Housing for a three-jaw air gripper, 2,000 a year, 7 bar. Heights run from the robot face.
- Robot: M3 from above or M4 from below, 29 mm circle, at 30°, 150°, 270°; 21 mm spigot, 1.3 mm high; 2 mm dowel, 14.5 mm out at 90°.
- Cap: 20.94 mm across, from 2.5 to 6 mm, on a DIN 472 21 x 1 ring.
- Piston: seal travels 8.3 to 13.7 mm in a 20 mm bore; stop at 20 mm; 6.92 mm rod.
- Wedge: three 5.6 mm arms reaching 8.8 mm, underside at 26 mm.
- Steel jaws at 90°, 210°, 330°: foot 9.7 x 4.62 mm, sole at 27 mm, neck 5.97 mm; 39 N pushes inward (opening grip) or 35 N outward (closing grip), 31 mm above the sole.
- Cover: 21 x 1.5 mm, M2 screws 7.5 mm out at the M3 angles.
- Two M5 gasket fittings; two 4 mm round switches.

Envelope: Ø40 x 37 mm.

One piece of aluminium 6061-T6 serves as cylinder, jaw guide and mount, which keeps the bore and slots in line. At 2,000 a year an extrusion die pays, so the undercut switch grooves come with the bar; the rest is turned and milled, then anodised.

The body is 36 mm across, which leaves 1.5 mm outside the M4 threads. The wall above the bore is 5.7 mm thick and holds the rod's seal gland low down, with a 2.4 mm guiding land above it.

The jaws run in T-slots 10 mm wide and 4.7 mm high, with a 6.05 mm neck gap. A 0.5 mm relief below holds grease, and deeper lobes clear the wedge. Scallops 6.5 mm wide sink the M3 heads.

Each port has an 8.4 mm spot face and a 1 mm passage. The lower passage enters below 7.2 mm, where the bore is widened to 20.6 mm, so the piston's seal never rubs across it.

CAD program (CadQuery, mm):

```python
"""Body."""

from math import cos, radians, sin, sqrt, tan
import cadquery as cq

JAW_ANGLES = (90, 210, 330)
JAW_PLAY = 0.08  # of a jaw in its slot, before anodising and phosphating
EDGE = 0.2
LEAD_IN = 0.3
SEAL_LEAD = 20  # the angle of every hidden edge that an O-ring is pushed over
BODY_D = 36
BODY_H = 35
TOP_CHAMFER = 1.5
GROOVE_ANGLES = (270 - 27, 270 + 27)
GROOVE_R = 15
GROOVE_D = 4.4
GROOVE_NECK = 3.7
GROOVE_MOUTH = 5.4
GROOVE_STEP_R = 17.1
GROOVE_LIP = 0.3
MOUNT_ANGLES = tuple(a - 60 for a in JAW_ANGLES)
MOUNT_R = 14.5
MOUNT_HOLE = 3.4
MOUNT_CHAMFER = 0.4
MOUNT_THREAD, MOUNT_THREAD_DEPTH = 4, 7
SCALLOP_W = 6.5
SCALLOP_Z = 25.5
SCALLOP_FLARE_R = 17.4  # where the flanks turn out at 45 degrees
PIN_D, PIN_DEPTH, PIN_ANGLE = 2, 2, 90  # for a 2 mm dowel (ISO 2338)
PIN_DRILL, PIN_DRILL_DEPTH = 1.8, 2.6
SLOT_Z = 27
SLOT_H = 4.7
SLOT_W = 10
NECK_W = 5.97  # 6 h9 locates the finger
NECK_SLOT = NECK_W + JAW_PLAY
RELIEF = 0.5  # under the jaw; it holds grease
SLOT_CHAMFER = 0.4  # clears what the grinding wheel's corner leaves on the jaw's wing
ROOM_D, ROOM_Z, LOBE_R = 11, 25.7, 8.5  # the wedge's room and its three lobes
COVER_D = 21
COVER_T = 1.5
COVER_GAP = 0.2
COVER_Z = BODY_H - COVER_T
SCREW_R = 7.5
SCREW_D = 2
SCREW_THREAD_DEPTH, SCREW_DRILL, SCREW_DRILL_DEPTH = 4.4, 1.6, 5.2
BORE = 20
BORE_TOP = 20
RECESS_D, RECESS_DEPTH = 21, 1.5  # 21 H9 centres the gripper, and goes on as the cap's seat
RECESS_MOUTH, RECESS_LEAD = 21.7, 0.6  # wider than the cap's seal, which stands at 21.5
RING_GROOVE_D, RING_GROOVE_W, RING_T = 22, 1.1, 1  # DIN 472, 21 x 1
RAMP_Z = RECESS_DEPTH + RING_GROOVE_W  # the groove's unloaded flank leads the cap's seal into its seat
RAMP_TOP = RAMP_Z + (RECESS_MOUTH - RECESS_D) / 2 / tan(radians(SEAL_LEAD))
CAP_Z = RECESS_DEPTH + RING_T
CAP_H = 3.5
STEP_Z = CAP_Z + CAP_H - LEAD_IN + 0.15  # a 45 degree cone stops the cap's chamfer, with room to spring the ring in
MOUTH_D, MOUTH_TOP = 20.6, 7.2  # wider than the piston's seal, which stands at 20.4 and so clears the opening passage
MOUTH_Z = STEP_Z + (RECESS_D - MOUTH_D) / 2
BORE_Z = MOUTH_TOP + (MOUTH_D - BORE) / 2 / tan(radians(SEAL_LEAD))
ROD_HOLE = 7
GLAND = (9.6, 2)
GLAND_Z = BORE_TOP + 2  # low in the wall: the long land above it takes the side load when one jaw grips first
PORTS = {"close": (8, 21, 19.45), "open": (52, 7.5, 6.6)}
PORT_FACE_D, PORT_FACE_R = 8.4, 17.5  # no deeper than the gasket is thick, so that the hexagon clears the rim
PORT_THREAD, PORT_THREAD_DEPTH = 5, 5.2
PORT_DRILL, PORT_DEPTH, PASSAGE_D = 4.2, 6.4, 1
DRILL_POINT = 140


def polar(r, angle, z=0):
    return (r * cos(radians(angle)), r * sin(radians(angle)), z)


def point_length(d):
    """Length of a twist drill's point."""
    return d / 2 * cos(radians(DRILL_POINT / 2)) / sin(radians(DRILL_POINT / 2))


def blind_hole(d, depth, drill, drill_depth):
    """A tapped or reamed hole with its chamfer and the drill's point, down from z = 0."""
    return (
        cq.Workplane("XZ")
        .polyline([(0, 0), (0, -drill_depth - point_length(drill)), (drill / 2, -drill_depth), (drill / 2, -depth),
                   (d / 2, -depth), (d / 2, -EDGE), (d / 2 + EDGE, 0)])
        .close()
        .revolve(360, (0, 0), (0, 1))
    )


def port_plane(angle, z):
    """A port's spot face: z points out of the body, x up."""
    return cq.Plane(origin=polar(PORT_FACE_R, angle, z), xDir=(0, 0, 1), normal=polar(1, angle))


def turned(tool, angle):
    return tool.rotate((0, 0, 0), (0, 0, 1), angle)


def body_section():
    """The extruded profile: a round with two switch grooves."""
    neck, mouth = GROOVE_NECK / 2, GROOVE_MOUTH / 2
    neck_r = GROOVE_R + sqrt((GROOVE_D / 2) ** 2 - neck**2)
    groove = (
        cq.Workplane("XY")
        .moveTo(neck_r, -neck)
        .lineTo(GROOVE_STEP_R, -neck)
        .lineTo(GROOVE_STEP_R, -mouth)
        .lineTo(GROOVE_STEP_R + GROOVE_D, -mouth)
        .lineTo(GROOVE_STEP_R + GROOVE_D, mouth)
        .lineTo(GROOVE_STEP_R, mouth)
        .lineTo(GROOVE_STEP_R, neck)
        .lineTo(neck_r, neck)
        .threePointArc((GROOVE_R - GROOVE_D / 2, 0), (neck_r, -neck))
        .close()
        .extrude(BODY_H)
    )
    section = cq.Workplane("XY").circle(BODY_D / 2).extrude(BODY_H)
    for angle in GROOVE_ANGLES:
        section = section.cut(turned(groove, angle))
    return section.edges("|Z").filter(lambda e: e.Center().y < -BODY_D / 4).fillet(GROOVE_LIP)


r = BODY_D / 2
body = body_section()

# Turned from the mounting face: recess, ring groove and its ramp, cap seat, mouth and bore, rod hole and gland
gland_from, gland_to = GLAND_Z - GLAND[1] / 2, GLAND_Z + GLAND[1] / 2
bore = (
    cq.Workplane("XZ")
    .polyline([(0, 0), (RECESS_MOUTH / 2, 0), (RECESS_D / 2, RECESS_LEAD), (RECESS_D / 2, RECESS_DEPTH),
               (RING_GROOVE_D / 2, RECESS_DEPTH), (RING_GROOVE_D / 2, RAMP_Z), (RECESS_MOUTH / 2, RAMP_Z),
               (RECESS_D / 2, RAMP_TOP), (RECESS_D / 2, STEP_Z), (MOUTH_D / 2, MOUTH_Z), (MOUTH_D / 2, MOUTH_TOP),
               (BORE / 2, BORE_Z), (BORE / 2, BORE_TOP), (ROD_HOLE / 2, BORE_TOP),
               (ROD_HOLE / 2, gland_from), (GLAND[0] / 2, gland_from), (GLAND[0] / 2, gland_to),
               (ROD_HOLE / 2, gland_to), (ROD_HOLE / 2, ROOM_Z), (0, ROOM_Z)])
    .close()
    .revolve(360, (0, 0), (0, 1))
)
bottom_edge = (
    cq.Workplane("XZ")
    .polyline([(r - EDGE, 0), (r + 1, 0), (r + 1, EDGE + 1)])
    .close()
    .revolve(360, (0, 0), (0, 1))
)
body = body.cut(bore).cut(bottom_edge)

# Turned from the jaw face: chamfer, cover recess and wedge room
room = (
    cq.Workplane("XZ")
    .polyline([(0, ROOM_Z - LEAD_IN), (ROD_HOLE / 2, ROOM_Z - LEAD_IN), (ROD_HOLE / 2 + LEAD_IN, ROOM_Z),
               (ROOM_D / 2, ROOM_Z), (ROOM_D / 2, COVER_Z), (COVER_D / 2 + COVER_GAP, COVER_Z),
               (COVER_D / 2 + COVER_GAP, BODY_H), (0, BODY_H)])
    .close()
    .revolve(360, (0, 0), (0, 1))
)
top_edge = (
    cq.Workplane("XZ")
    .polyline([(r - TOP_CHAMFER, BODY_H), (r + 1, BODY_H - TOP_CHAMFER - 1), (r + 1, BODY_H)])
    .close()
    .revolve(360, (0, 0), (0, 1))
)
body = body.cut(room).cut(top_edge)

# Jaw slots: the neck's slot runs on below the T as a relief, and deeper still as a lobe for the wedge
wing, neck, slot_top = SLOT_W / 2, NECK_SLOT / 2, BODY_H - SLOT_Z + 1 - RELIEF
slot = (
    cq.Workplane("YZ", origin=(0, 0, SLOT_Z))
    .polyline([(-neck, -RELIEF), (neck, -RELIEF), (neck, 0), (wing, 0), (wing, SLOT_H),
               (neck + SLOT_CHAMFER, SLOT_H), (neck, SLOT_H + SLOT_CHAMFER), (neck, slot_top),
               (-neck, slot_top), (-neck, SLOT_H + SLOT_CHAMFER), (-neck - SLOT_CHAMFER, SLOT_H),
               (-wing, SLOT_H), (-wing, 0), (-neck, 0)])
    .close()
    .extrude(r + 1)
)
lobe = (
    cq.Workplane("XY", origin=(LOBE_R / 2, 0, ROOM_Z))
    .slot2D(LOBE_R + NECK_SLOT, NECK_SLOT)
    .extrude(SLOT_Z - ROOM_Z)
)
for angle in JAW_ANGLES:
    body = body.cut(turned(slot, angle)).cut(turned(lobe, angle))

# Scallops and mounting holes
flank, flare = SCALLOP_W / 2, SCALLOP_FLARE_R - MOUNT_R
scallop = (
    cq.Workplane("XY", origin=(MOUNT_R, 0, SCALLOP_Z))
    .moveTo(0, -flank)
    .lineTo(flare, -flank)
    .lineTo(flare + 1, -flank - 1)
    .lineTo(flare + 1, flank + 1)
    .lineTo(flare, flank)
    .lineTo(0, flank)
    .threePointArc((-flank, 0), (0, -flank))
    .close()
    .extrude(BODY_H)
)
for angle in MOUNT_ANGLES:
    body = body.cut(turned(scallop, angle))
body = (
    body.copyWorkplane(cq.Workplane("XY", origin=(0, 0, SCALLOP_Z)))
    .polarArray(MOUNT_R, MOUNT_ANGLES[0], 360, 3)
    .cskHole(MOUNT_HOLE, MOUNT_HOLE + 2 * MOUNT_CHAMFER, 90, SCALLOP_Z)
)
mounting_face = cq.Plane(origin=(0, 0, 0), xDir=(1, 0, 0), normal=(0, 0, -1))
body = (
    body.copyWorkplane(cq.Workplane(mounting_face))
    .polarArray(MOUNT_R, -MOUNT_ANGLES[0], 360, 3)
    .cskHole(MOUNT_THREAD, MOUNT_THREAD + 2 * EDGE, 90, MOUNT_THREAD_DEPTH)
)
pin_hole = blind_hole(PIN_D, PIN_DEPTH, PIN_DRILL, PIN_DRILL_DEPTH).rotate((0, 0, 0), (1, 0, 0), 180)
body = body.cut(pin_hole.translate(polar(MOUNT_R, PIN_ANGLE)))

# Cover screws
screw_hole = blind_hole(SCREW_D, SCREW_THREAD_DEPTH, SCREW_DRILL, SCREW_DRILL_DEPTH)
for angle in MOUNT_ANGLES:
    body = body.cut(screw_hole.translate(polar(SCREW_R, angle, COVER_Z)))

# Air ports
for angle, z, passage_z in PORTS.values():
    port = cq.Workplane(port_plane(angle, z))
    spot_face = port.circle(PORT_FACE_D / 2).extrude(r - PORT_FACE_R + 1)
    drill = cq.Workplane(port_plane(angle, z)).circle(PORT_DRILL / 2).extrude(-PORT_DEPTH)
    passage = (
        cq.Workplane(port_plane(angle, passage_z))
        .circle(PASSAGE_D / 2)
        .extrude(-(PORT_FACE_R - BORE / 2 + 1))
    )
    body = (
        body.cut(spot_face)
        .copyWorkplane(port)
        .cskHole(PORT_THREAD, PORT_THREAD + 2 * EDGE, 90, PORT_THREAD_DEPTH)
        .cut(drill)
        .cut(passage)
    )

result = body
```
